In the brush-roller drive of a robot vacuum cleaner, one gear has to bridge the gap between two others without changing their ratio. Design that gear.

Both neighbours are acetal, of module 0.8 with a profile shift of +0.3. The driven gear has 24 teeth and its axis at (0, 0); it turns at 1,100 rpm, with 0.04 Nm in normal use and 0.15 Nm in a jam. The driver has 12 teeth and its axis at (8, 34.7) mm. Their common tooth width lies from z = 9.5 to 14.4 mm.

Your gear turns on a fixed 2 mm steel pin, which can go wherever it is needed. Bosses 4.4 mm across stand round the pin and end at z = 9.3 and 14.6 mm. The case is greased. 30,000 a year.

The neighbours' axes are 35.6 mm apart. With 26 teeth the gear wouldn't reach: 0.8 x (12 + 26 + 26 + 24) / 2 = 35.2 mm. With 28 it spans 36.8 mm, so its pin sits a little out of line, 20.8 mm from the driven gear. A shift of −0.3 matches both neighbours.

It is moulded in PA6, since both partners are acetal. In normal use each mesh pushes with 40 / 9.6 = 4.2 N. The pin then sees at most 8.4 / (2 x 4.9) = 0.9 MPa at 0.1 m/s, which suits greased nylon. The bore is 2.12 mm.

Recesses of 1.4 mm in both faces leave a 2.1 mm web and a 2 mm rim, for even shrinkage. The hub is 8.4 mm across, wider than the 4.4 mm bosses, so that the gate's mark lies outside the face that rubs.

The part in FreeCAD (millimetres):

```python
"""Idler gear, drawn about its own axis, which stands 20.8 mm from the driven gear's, at (0, 20.8) in the brief; heights are the brief's."""

import math
import FreeCAD as App
import Part
from FreeCAD import Vector

DRAFT = 1
COARSE_M = 0.8
SHIFT = 0.3
BACKLASH = 0.08
IDLER = 28
IDLER_HUB = 8.4  # wide enough for a gate outside the thrust face
FINAL_Z = (9.5, 14.4)
PIN_D = 2


def sin(a):
    return math.sin(math.radians(a))


def cos(a):
    return math.cos(math.radians(a))


def ring(rim, hub, z0, z1):
    """The ring lies at z0 and narrows toward z1 by the draft."""
    height = abs(z1 - z0)
    inset = height * math.tan(math.radians(DRAFT))
    start, along = Vector(0, 0, z0), Vector(0, 0, z1 - z0)
    outer = Part.makeCone(rim / 2, rim / 2 - inset, height, start, along)
    inner = Part.makeCone(hub / 2, hub / 2 + inset, height, start, along)
    return outer.cut(inner)


def teeth(module, count, shift, first):
    """Involute spur teeth of 20 degrees; one stands at the angle `first`."""
    involute = lambda a: math.tan(a) - a
    pitch, press = module * count / 2, math.radians(20)
    base, tip, root = pitch * math.cos(press), pitch + module * (1 + shift), pitch - module * (1.25 - shift)
    half = lambda r: math.degrees((math.pi / 2 + 2 * shift * math.tan(press) - BACKLASH) / count + involute(press) - involute(math.acos(min(base / r, 1))))
    middle, edges = (base + tip) / 2, []

    def at(r, side, k):
        angle = first + 360 * k / count + side * half(r)
        return Vector(r * cos(angle), r * sin(angle), 0)

    for k in range(count):
        edges += [
            Part.LineSegment(at(root, -1, k), at(base, -1, k)).toShape(),
            Part.Arc(at(base, -1, k), at(middle, -1, k), at(tip, -1, k)).toShape(),
            Part.LineSegment(at(tip, -1, k), at(tip, 1, k)).toShape(),
            Part.Arc(at(tip, 1, k), at(middle, 1, k), at(base, 1, k)).toShape(),
            Part.LineSegment(at(base, 1, k), at(root, 1, k)).toShape(),
            Part.LineSegment(at(root, 1, k), at(root, -1, k + 1)).toShape(),
        ]
    return Part.Face(Part.Wire(edges))


def wheel_teeth(module, count):
    return teeth(module, count, -SHIFT, 180 / count)


def webbed(outline, rim, hub):
    """A coarse gear, cored from both faces."""
    low, top = FINAL_Z
    gear = outline.translated(Vector(0, 0, low)).extrude(Vector(0, 0, top - low))
    gear = gear.cut(ring(rim, hub, low, low + 1.4))
    return gear.cut(ring(rim, hub, top, top - 1.4))


def make_idler_gear():
    low, top = FINAL_Z
    gear = webbed(wheel_teeth(COARSE_M, IDLER), 16, IDLER_HUB)
    return gear.cut(Part.makeCylinder((PIN_D + 0.12) / 2, top - low, Vector(0, 0, low)))


result = make_idler_gear()
Part.show(result)
```
